- Spray tank of a drone: 30 L of pesticide or liquid fertiliser, filled by bucket. 20,000 a year.
- Datum: midway between two beams, at their mid-length and top face, which is 586 mm above the ground.
- It rests on pads 20 mm wide and 200 mm long, centred at x = ±187.5, y = −15, with tops at z = 10.
- Below the pads it drops between the beams' inner faces at x = ±175, and ahead of a crossbeam at y = 125. Rubber buffers 25 mm across, centred at z = −18, guide it: the side ones end at x = ±146.5 and stand at y = −100 and 70, the front ones end at y = −187.5 and stand at x = ±60. The battery's cables, tied along the beams' inner faces at z = −58, reach in to x = ±158 and must stay clear of the tank.
- Above the pads there is room from y = −207 to 147.
- Four M6 screws in the beams, at y = ±38, z = −10, reach in to x = ±156.5 and must keep it from lifting.
- The lid fits a rounded mouth, 240 × 184 mm outside. Two snap loops with 30 mm windows catch at its sides, 23.5 mm below the rim.
- The floor takes two M32 fittings with 42 mm washers: an outlet, and a level gauge that stands 450 mm tall inside.

A closed vessel with a wide mouth suits blow moulding, and HDPE resists farm chemicals. The wall is 2.6 mm. The mould parts at x = 0, so every face must fall away from that plane. The floors of the two scoops therefore fall 5° outward, and spilt pesticide runs off them. Floors that rose by 5° would catch each mould half by about 3 mm as it opens, and let the pesticide stand where fingers lift the loops.

- The upper body is wide and rests on the beams by a ledge. The lower body narrows and hangs between the buffers. This brings liquid down low and makes room for the tall gauge.
- It holds about 46 L to the brim, well over the 30 L needed, so the gauge has to warn of overfilling.
- A rib on each flank passes just under the screw tips. The tank drops in freely, and the screws then hold it down.
- The floor falls 1° toward the middle. Both 32.5 mm ports lie 25 mm beside the seam, so their washers clear it by 4 mm and seal on flat wall.
- Scoops in the shoulders hold the lugs for the lid's loops, so nothing stands out to catch on.

The part in build123d (millimetres):

```python
"""Tank. Here z counts from the ground: the brief's datum lies at z = 586."""

import math
from build123d import *

Z = Vector(0, 0, 1)
BOTH = (1, -1)
CUT = Mode.SUBTRACT
DRAFT = 1
REAM_SHORT = 0.6
BEAM_X = 187.5
TANK_WALL, TANK_R, LEDGE_Z, SHOULDER_Z, ROOF_Z, MOUTH_Z, SUMP_Z = 2.6, 22, 596, 768, 834, 837.5, 300
TANK_HALF, TANK_FRONT, TANK_REAR, TANK_CORNER, TANK_BLEND, MOUTH_Y, MOUTH_HALF = 212, -203, 141, 72, 3, 10, 120
OUTLET_Y, GAUGE_Y, PORT_X, PORT_D = -8, -68, 25, 32.5  # each port lies on a flat of the floor, beside the seam
KEEPER_Z = 576
KEEPER_RIB = (170, 50, 538)
MOUTH_DEPTH, SCOOP_X, SCOOP_HALF, SCOOP_Z = 92, MOUTH_HALF + 8, 34, 800  # a loop of the lid hangs in each scoop of the shoulders
LOOP_Z = -26
LID_WALL = 2.5
CATCH_W = 30
CATCH_R = 4
PAD_SIZE = (20, 200)


def outline(points, r=0):
    """A polygon with its corners rounded; a point's third number is a radius of its own."""
    flat = [Vector(p[0], p[1]) for p in points]
    turn = sum(a.cross(b).Z for a, b in zip(flat, flat[1:] + flat[:1]))
    face = Face(Wire.make_polygon(flat if turn > 0 else flat[::-1]))
    for p, corner in zip(points, flat):
        if radius := p[2] if len(p) > 2 else r:
            face = face.fillet_2d(radius, [face.vertices().sort_by_distance(corner)[0]])
    return face


def mirrored(half):
    """The points of one side, and the same beyond x = 0."""
    return [*half, *((-p[0], *p[1:]) for p in half[::-1] if p[0])]


def pad(sketch, z0, z1, slope=0, on=Plane.XY, mode=Mode.ADD):
    """Extrudes a sketch from z0 to z1 over a plane, narrowing by slope degrees of draft."""
    start = Plane(on.origin + on.z_dir * z0, on.x_dir, on.z_dir * math.copysign(1, z1 - z0))
    with BuildPart(mode=Mode.PRIVATE) as feature:
        extrude(on.offset(z0) * sketch, abs(z1 - z0), start.z_dir)
        if slope:
            draft([f for f in feature.faces() if abs(f.normal_at().dot(on.z_dir)) < 0.01], start, slope)
    add(feature.part, mode=mode)


def spin(profile, at=(0, 0, 0), along=Z, mode=Mode.ADD):
    """Revolves a profile of (radius, height) about an axis."""
    frame = Plane(at, z_dir=along)
    revolve(frame.location * (Plane.XZ * outline(profile)), Axis(at, along), mode=mode)


def blend(builder, r):
    """Rounds the corners that the last feature has made with the rest."""
    fillet(builder.edges(Select.NEW).sort_by(Axis.X).sort_by(Axis.Y).sort_by(Axis.Z), r)


def hole(at, along, d, depth, **more):
    """A machined hole. more: tap and tap_depth, ream, countersink, or angle=180 for a flat bottom."""
    return dict(at=tuple(Vector(at)), along=tuple(Vector(along)), d=d, depth=depth, **more)


def drill(holes):
    for h in holes:
        r, deep = h["d"] / 2, h["depth"]
        wide, until = h.get("tap", h.get("ream", 0)) / 2, h.get("tap_depth", deep - REAM_SHORT)
        mouth = [(wide, -1), (wide, until), (r, until)] if wide else [(r, -1)]
        if sunk := h.get("countersink", 0) / 2:
            mouth = [(sunk + 1, -1), (r, sunk - r)]
        spin([(0, -1), *mouth, (r, deep), (0, deep)], h["at"], h["along"], CUT)


def heading(yaw, rise):
    """The direction that is turned by yaw from +x about z and lifted by rise."""
    a, b = math.radians(yaw), math.radians(rise)
    return Vector(math.cos(a) * math.cos(b), math.sin(a) * math.cos(b), math.sin(b))


def faceted(facets, r, wall=0):
    """A body with flat facets (a point, yaw and rise of the normal) on both sides of x = 0, its edges rounded to r. With wall: the room inside it."""
    with BuildPart(mode=Mode.PRIVATE) as body:
        Box(2000, 2000, 2000)
        for (x, y, z), yaw, rise in facets:
            n = heading(yaw, rise)
            for s in BOTH[:1 + (abs(n.X) > 1e-6)]:
                split(bisect_by=Plane((s * x, y, z), z_dir=(s * n.X, n.Y, n.Z)).offset(-r), keep=Keep.BOTTOM)
        offset(amount=r - wall, kind=Kind.ARC)
    return body.part


def point(frame, x=0, y=0, z=0):
    return (frame * Pos(x, y, z)).position


def way(frame, direction):
    return point(frame, *direction) - frame.position


TANK_TOP = [((TANK_HALF, 0, SHOULDER_Z), 0, 0), ((0, TANK_FRONT, SHOULDER_Z), -88, 0), ((0, TANK_REAR, SHOULDER_Z), 88, 0),
            ((TANK_HALF, TANK_FRONT + TANK_CORNER, SHOULDER_Z), -45, 0), ((TANK_HALF, TANK_REAR - 40, SHOULDER_Z), 45, 0),
            ((TANK_HALF, 0, SHOULDER_Z), 0, 46), ((0, TANK_FRONT, SHOULDER_Z), -87, 56), ((0, TANK_REAR, SHOULDER_Z + 48), 87, 45),
            ((TANK_HALF, TANK_FRONT + TANK_CORNER, SHOULDER_Z), -45, 56), ((0, 0, ROOF_Z), 0, 89), ((BEAM_X - PAD_SIZE[0] / 2, 0, LEDGE_Z - 0.3), 0, -89)]
TANK_LOW = [((146, 0, LEDGE_Z), 0, -1), ((0, -189, LEDGE_Z), -88, -1), ((0, 123, LEDGE_Z), 88, -1),
            ((144, 0, 490), 0, -23), ((0, -187, 490), -88, -22), ((0, 121, 490), 88, -25),
            ((0, 0, SUMP_Z), 0, -89), ((0, 0, LEDGE_Z + 60), 0, 90), ((146, -140, LEDGE_Z), -45, -1)]
TANK_RIBS = [(KEEPER_RIB, 0, 0), (KEEPER_RIB, 87, 0), ((KEEPER_RIB[0], -KEEPER_RIB[1], 0), -87, 0), ((146, 0, KEEPER_RIB[2]), 0, -60), ((155, 0, KEEPER_Z - 3.2), 0, 89)]
SCOOP = [((SCOOP_HALF, 0, 0), -5, 0), ((0, 0, 0), -90, 0), ((0, 0, 0), -90, -85), ((0, 120, 0), 90, 0), ((0, 0, 80), 0, 90)]  # it opens along y, and its floor falls that way
CATCH_LUG = [((CATCH_W / 2 - 2, 0, 0), 5, 0), ((0, -10, 0), -90, 0), ((0, 0, 0), 90, -89), ((0, 0, 11.5), 90, 44), ((0, 0, 16), 0, 90)]  # a loop rides down its ramp
OUTLET_AT, GAUGE_AT = (Pos(0, y, SUMP_Z) * Rot(0, -s * DRAFT, 0) * Pos(s * PORT_X, 0) for s, y in zip(BOTH, (OUTLET_Y, GAUGE_Y)))
TANK_HOLES = [hole(at.position, way(at, Z), PORT_D, 6, angle=180) for at in (OUTLET_AT, GAUGE_AT)]
CATCH_Z = LOOP_Z + LID_WALL


def mouth(grow=0):
    """The outside of the low rim round the tank's mouth."""
    crown, corner = (0, MOUTH_DEPTH + grow, 400 + grow), (MOUTH_HALF + grow, MOUTH_DEPTH - 4 + grow, 26 + grow)
    return outline(mirrored([crown, corner, *((x, -y, r) for x, y, r in (corner, crown))]))


def tank_skin(wall=0, top=MOUTH_Z):
    with BuildPart() as skin:
        add(faceted(TANK_TOP, TANK_R, wall))
        add(faceted(TANK_LOW, TANK_R, wall))
        blend(skin, TANK_BLEND + wall)
        add(faceted(TANK_RIBS, 6, wall))
        blend(skin, TANK_BLEND + wall)
        pad(Pos(0, MOUTH_Y) * mouth(-wall), SHOULDER_Z, top)
        blend(skin, TANK_BLEND + wall)
        for scoop in (Pos(s * SCOOP_X, MOUTH_Y) * Rot(0, 0, -90 * s) for s in BOTH):
            add(Pos(0, 0, SCOOP_Z) * scoop * faceted(SCOOP, 8, -wall), mode=CUT)
            blend(skin, 4.8 - wall)
            add(Pos(0, 0, MOUTH_Z + CATCH_Z) * scoop * faceted(CATCH_LUG, CATCH_R + wall / 5, wall))  # the wall is thicker in its nose
            blend(skin, 1 + wall)
    return skin.part


with BuildPart() as tank:
    add(tank_skin())
    add(tank_skin(TANK_WALL, MOUTH_Z + 1), mode=CUT)
    drill(TANK_HOLES)

result = tank.part
```
